- Inlet end of a cryopump's 20 K array. It carries seven plates, shades them from the inlet and passes their heat to the cold station.
- Datum: the station's lower face and axis; angles seen from above, inlet below.
- Station: 56 mm across, with M4 threads on a 47 mm circle at 20°, 110°, 200° and 290°. Indium foil 0.2 mm thick lies between.
- Three M4 rods on a 72 mm circle, at 65°, 185° and 305°, carry the plates above. Spacers 8 mm across and 16 mm long stand on the cap round the rods; nuts sit below.
- Plates: flat to 86 mm, with rims rising at 35° to 127 mm across. Air must reach them from the side.
- Heat: up to 5 W.
- The cap goes in between lugs 160 mm apart.
- High vacuum; soldered at 125 °C.
- 400 a year.

The cap is both a lid and the only way for the plates' heat to reach the station, so it is OFHC copper, 2 mm thick. From the spacers at 36 mm radius to the station's edge at 28 mm, 5 W × ln(36/28) / (2π × 1,000 W/m·K × 2 mm) gives 0.1 K if the heat spreads evenly. A 0.8 mm sheet would give 0.25 K.

I spin it as a dish without a centre hole. The middle is flat, for the foil and the spacers, and the rim rises at 35° away from the inlet. It runs parallel to the first plate, so the gas passage between them keeps its width. At 128 mm across it just covers the 127 mm plates and leaves 16 mm to the lugs on each side.

The bend has a 6 mm inside radius and starts at 41 mm radius, just outside the spacers' 40 mm. Seven 4.5 mm holes, drilled in a jig, take the rods and screws. The cap is nickel plated.

The model, in build123d:

```python
"""Array cap. z = 0 is its flat upper face, which lies under the foil, 0.2 mm below the station's lower face."""

from math import cos, radians, sin, tan
from build123d import *

CLEAR = {3: 3.4, 4: 4.5, 5: 5.5, 6: 6.6, 8: 9}
SENSOR_A = 335
STATION_2_PCD = 47
SHIELD_R = 6
DISH_FLAT = 86
DISH_D = 126
DISH_SLOPE = 35
ARRAY_CAP_T = 2
DISH_RISE = (DISH_D - DISH_FLAT) / 2 * tan(radians(DISH_SLOPE))
POST_PCD = 72


def polar(r, angle):
    return r * cos(radians(angle)), r * sin(radians(angle))


def circle_of(pcd, count, start=0):
    return [polar(pcd / 2, start + 360 * k / count) for k in range(count)]


STATION_2_AT = circle_of(STATION_2_PCD, 4, SENSOR_A + 45)
POST_AT = circle_of(POST_PCD, 3, 65)


def disc(d, z0, z1, mode=Mode.ADD):
    with Locations((0, 0, (z0 + z1) / 2)):
        Cylinder(d / 2, abs(z1 - z0), mode=mode)


def bore(d, z0, z1, at=((0, 0),)):
    with Locations(*at):
        disc(d, z0, z1, Mode.SUBTRACT)


def section(*points):
    """A half section from radii and heights, to be revolved."""
    return Face(Wire.make_polygon([(r, 0, z) for r, z in points]))


def rims(builder, d, *heights):
    return [e for e in builder.edges().filter_by(GeomType.CIRCLE)
            if abs(e.radius - d / 2) < 1e-4 and any((e.arc_center - Vector(0, 0, z)).length < 1e-4 for z in heights)]


def make_dish(flat, slope, rise, t, corner=0):
    """Sheet that is flat out to a radius and rises from there; its thickness lies underneath."""
    rim, heel, (dr, dz) = flat + rise / tan(radians(slope)), flat + t * tan(radians(slope / 2)), polar(t, slope - 90)
    with BuildPart() as dish:
        revolve(section((0, -t), (heel, -t), (rim + dr, rise + dz), (rim, rise), (flat, 0), (0, 0)), Axis.Z)
        if corner:
            fillet(rims(dish, 2 * flat, 0), corner)
            fillet(rims(dish, 2 * heel, -t), corner + t)
    return dish.part


with BuildPart() as cap:
    add(make_dish(DISH_FLAT / 2, DISH_SLOPE, DISH_RISE, ARRAY_CAP_T, SHIELD_R))
    bore(CLEAR[4], -ARRAY_CAP_T, 0, POST_AT + STATION_2_AT)

result = cap.part
```
